An angle sensor on the side of a prosthetic ankle is driven by a bellows coupling that lies deeper inside the hollow ankle pin; this part bridges the gap between them. Take the part's sensor end as zero. The sensor's 2.96 mm shaft reaches 4 mm past it, and the shaft's 4.8 mm hub, with two flats 3.6 mm apart, reaches 1.5 mm past it. The coupling's hub begins at 13 mm; it is 5.6 mm across, with a slotted 4 mm bore that takes 4 mm of length. The pin's bore is 8.5 mm, and nothing may rub in it. Any slip or backlash shows up as an error in the ankle angle, while the torque is only the sensor's friction. Yearly need: 1,000.

Slip matters here and strength does not, so each end gets a positive or sprung fit. At the sensor end, a slot 3.64 mm wide and 1.5 mm deep takes the hub's flats and carries the rotation. The 3 mm bore behind it centres the shaft and gives it a bonding surface. It is 5 mm deep, so the shaft ends 1 mm short of the bottom.

At the other end, a spigot 4.03 mm across and 4 mm long is gripped by the coupling's springy hub. A 5 mm shoulder sets how far the hub goes on.

The body is 6 mm across at the sensor, which leaves 1.5 mm of wall round the bore, and tapers to 5 mm. In the 8.5 mm pin it has at least 1.25 mm of clearance all round. It is turned from 6061 bar, then drilled and slotted from the parted end.

CAD program (CadQuery, mm):

```python
"""Sensor extension. Its slot takes the flats of the sensor's hub.
z runs along the ankle axis from the middle of the foot: the sensor end lies at z = -17.9, and the spigot points to +z."""

import cadquery as cq

TEAR_FLOOR = 24.2
SENSOR_T = 4
SENSOR_SEAT = 4.3
SENSOR_SHAFT = (3, 2, 6)
SPIGOT = (4, 4)
HUB_FLATS = (3.6, 1.5)
SPIGOT_GRIP = 0.03
EXTENSION_L, EXTENSION_HOLE = 13, 5
GLUE = 0.04
UP = (True, True, False)


def half_section(points):
    """A closed outline of (radius, z), to be revolved about z."""
    return cq.Workplane("XZ").polyline(points).close()


SENSOR_BACK = -TEAR_FLOOR + SENSOR_SEAT - SENSOR_T
SENSOR_FACE = SENSOR_BACK + SENSOR_T
EXTENSION_FROM = SENSOR_FACE + SENSOR_SHAFT[1]
EXTENSION_TO = EXTENSION_FROM + EXTENSION_L


def extension_profile():
    r, end = (SPIGOT[0] + SPIGOT_GRIP) / 2, EXTENSION_TO + SPIGOT[1]
    return [(r - 0.4, end), (r, end - 0.4), (r, EXTENSION_TO), (2.5, EXTENSION_TO), (3, EXTENSION_FROM + 5), (3, EXTENSION_FROM)]


bore, deep, outside = SENSOR_SHAFT[0] / 2, EXTENSION_FROM + EXTENSION_HOLE, extension_profile()
extension = half_section(
    [(0, outside[0][1]), *outside, (bore, EXTENSION_FROM), (bore, deep), (0, deep + 0.36 * bore)]
).revolve(360, (0, 0, 0), (0, 1, 0))
slot = cq.Workplane("XY", origin=(0, 0, EXTENSION_FROM)).box(10, HUB_FLATS[0] + GLUE, HUB_FLATS[1], centered=UP)

result = extension.cut(slot)
```
